A servo's angle sensor must follow the output shaft without lost motion, although the two axes may be slightly out of line. The output's end is 3.99 mm across, with a flat 0.8 mm from its axis. It faces the sensor's 3 mm shaft, whose flat is 0.5 mm from the axis, across a gap of 1.05 mm. Both flats are 1.4 mm long, and at mid travel they point 90° apart. The coupling works in a 6.5 mm bore, between a bearing 1.5 mm behind the output's end and the sensor's body 1.45 mm behind its shaft's end. It turns through 190° and carries only the sensor's friction. It is pushed on by hand, and must not go on the wrong way round. Yearly need: 50,000.

Crossed forks answer both needs: each can slide along its own flat to take up an offset, while gripping the shaft in the turning direction.

Each pair of prongs is 0.1 mm narrower than its shaft, so it springs on and has no play. Acetal suits this, as it is springy and slides well. Injection moulding forms one fork in each half of the tool.

The web between the forks is 0.8 mm thick in the 1.05 mm gap, so neither shaft presses on it endwise. It is 6.1 mm across, 0.2 mm clear of the bore all round. The prongs are 0.8 mm thick and 1.4 mm high, with 0.3 mm lead-ins for assembly by hand.

The flats are off centre, so the forks are too, and the key fits in one position only. One side of the web is cut flat at 2.2 mm from the axis, to keep the gate's mark off the bore.

The part in build123d (millimetres):

```python
"""Drive key. Both forks lie off centre, so that it goes on one way only; z = 0 is the middle of the web."""

from collections import namedtuple
from build123d import *

LEAD_IN = 0.3
Bearing = namedtuple("Bearing", "bore outside width")
LOWER_BEARING = Bearing(4, 9, 2.5)
JOURNAL_PLAY = 0.01
LOWER_JOURNAL_D = LOWER_BEARING.bore - JOURNAL_PLAY
FOOT_FLAT = 0.8
POT_SHAFT_D = 3
POT_FLAT = 0.5
KEY_D, KEY_WEB, KEY_PRONG, KEY_PRONG_HEIGHT, KEY_GRIP = 6.1, 0.8, 0.8, 1.4, 0.1
KEY_BACK_PRONG, KEY_FLAT_PRONG = 2.4, 3  # lengths
KEY_GATE_FLAT = 2.2  # from the axis; it keeps the gate's vestige off the bore


def fork(shaft_d, flat):
    """Two prongs on z = 0 that grip a shaft between its flat, toward +y, and its back."""
    back, front = (KEY_GRIP - shaft_d) / 2, flat - KEY_GRIP / 2
    with BuildPart() as prongs:
        for face, out, length in ((back, -1, KEY_BACK_PRONG), (front, 1, KEY_FLAT_PRONG)):
            with BuildSketch(Plane.YZ):
                Polygon((face, 0), (face, KEY_PRONG_HEIGHT - LEAD_IN), (face + out * LEAD_IN, KEY_PRONG_HEIGHT),
                        (face + out * KEY_PRONG, KEY_PRONG_HEIGHT), (face + out * KEY_PRONG, 0), align=None)
            extrude(amount=length / 2, both=True)
    return prongs.part


with BuildPart() as key:
    Cylinder(KEY_D / 2, KEY_WEB)
    with Locations((0, KEY_GATE_FLAT, 0)):
        Box(KEY_D, KEY_D, KEY_WEB, align=(Align.CENTER, Align.MIN, Align.CENTER), mode=Mode.SUBTRACT)
    with Locations((0, 0, KEY_WEB / 2)):
        add(fork(LOWER_JOURNAL_D, FOOT_FLAT))
    with Locations(Pos(0, 0, -KEY_WEB / 2) * Rot(0, 0, 90) * Rot(180, 0, 0)):
        add(fork(POT_SHAFT_D, POT_FLAT))

result = key.part
```
